In each pole of a 200 A knife switch, two hinged blades close over this contact. Datum: the contact's middle plane x = 0, its seat z = 0 on a copper strap, and y = 0 at 71 mm from the blades' hinge, which is at y = −71, z = 34.

The blades are 24 mm wide and 80 mm long from the hinge, with 5 mm between them, each pressing with about 59 N. They come down from 45° to level and may overshoot by several degrees. Two M6 studs at x = 22, y = ±8 bolt the contact to the strap, which is 30 mm wide. A steel arc plate hangs above, its underside at z = 55.3. Arcs are drawn at each opening. 3,600 are needed a year.

The blades fix the thickness at 5 mm. The contact is an angle of ETP copper, laser cut and bent, then bevelled and silver plated.

The upright is 24 mm wide, so its section carries 200 / 120 = 1.7 A/mm². The foot widens to 30 mm to match the strap and spread the pressure of both studs.

The top slopes up by 30° away from the hinge, from 37 to 50.9 mm. The blade tips reach to about y = 9, but their corners are rounded by 3 mm and leave the slope last at about y = 7, z = 46, so the arc is drawn about 9 mm below the arc plate's level, and not on the main contact face. The high end, 8 mm farther on, is a horn for the arc to run up, 4.4 mm below the arc plate.

Both top edges are bevelled 1.8 mm wide and 3.9 mm deep, leaving a 1.4 mm crest that guides the blades apart. The bend ends at z = 10, and closed blades reach down to z = 22. The 12 mm between them is room for overshoot.

The model, in build123d:

```python
"""Fixed contact. Its top rises to a horn under the arc plates; the blades' tips leave the slope last, about 8 mm short of the horn's end."""

from math import radians, tan
from build123d import *

COPPER = 5
M6_CLEAR = 6.6
AXIS_H = 39
STRAP_W = 30
LEAF_W = 24
STUD_X = 22
JOINT_STUDS = (-8, 8)
CONTACT_H, HORN_ANGLE, BEVEL, BEVEL_ANGLE = AXIS_H + 3 - COPPER, 30, 1.8, 25
CONTACT_FRONT = STRAP_W / 2 - LEAF_W
UP = (Align.CENTER, Align.CENTER, Align.MIN)


def bent(plane, points, t, start, end, r=None):
    """A strip bent along a centre line in a plane, from start to end across it; inside radius r, or t."""
    path = [Vector(p) for p in points]
    ways = [(b - a).normalized() for a, b in zip(path, path[1:])]
    with BuildPart() as strip:
        with BuildSketch(plane.offset(start)):
            for side in (Side.LEFT, Side.RIGHT):
                with BuildLine():
                    at = path[0]
                    for corner, before, after in zip(path[1:], ways, ways[1:]):
                        setback = ((r or t) + t / 2) * tan(radians(before.get_angle(after)) / 2)
                        Line(at, corner - before * setback)
                        at = corner + after * setback
                        TangentArc(corner - before * setback, at, tangent=before)
                    Line(at, path[-1])
                    offset(amount=t / 2, side=side)
                make_face()
        extrude(amount=end - start, dir=plane.z_dir)
    return strip.part


bevelled = True

m, top = COPPER / 2, Plane(Pos(0, CONTACT_FRONT, CONTACT_H) * Rot(X=90 + HORN_ANGLE))
with BuildPart() as contact:
    add(bent(Plane.XZ, [(STUD_X, m), (0, m), (0, 2 * CONTACT_H)], COPPER, -STRAP_W / 2, -CONTACT_FRONT))
    with Locations((STUD_X, 0)):
        Box(18, STRAP_W, COPPER, align=UP)
    with Locations([(STUD_X, y) for y in JOINT_STUDS]):
        Hole(M6_CLEAR / 2)
    with BuildSketch(top):
        Rectangle(2 * COPPER, CONTACT_H, align=(Align.CENTER, Align.MIN))
        for side in (-1, 1) * bevelled:
            Polygon((side * m, 0), (side * (m - BEVEL), 0), (side * m, -BEVEL / tan(radians(BEVEL_ANGLE))), align=None)
    extrude(amount=2 * STRAP_W, both=True, mode=Mode.SUBTRACT)

result = contact.part
```
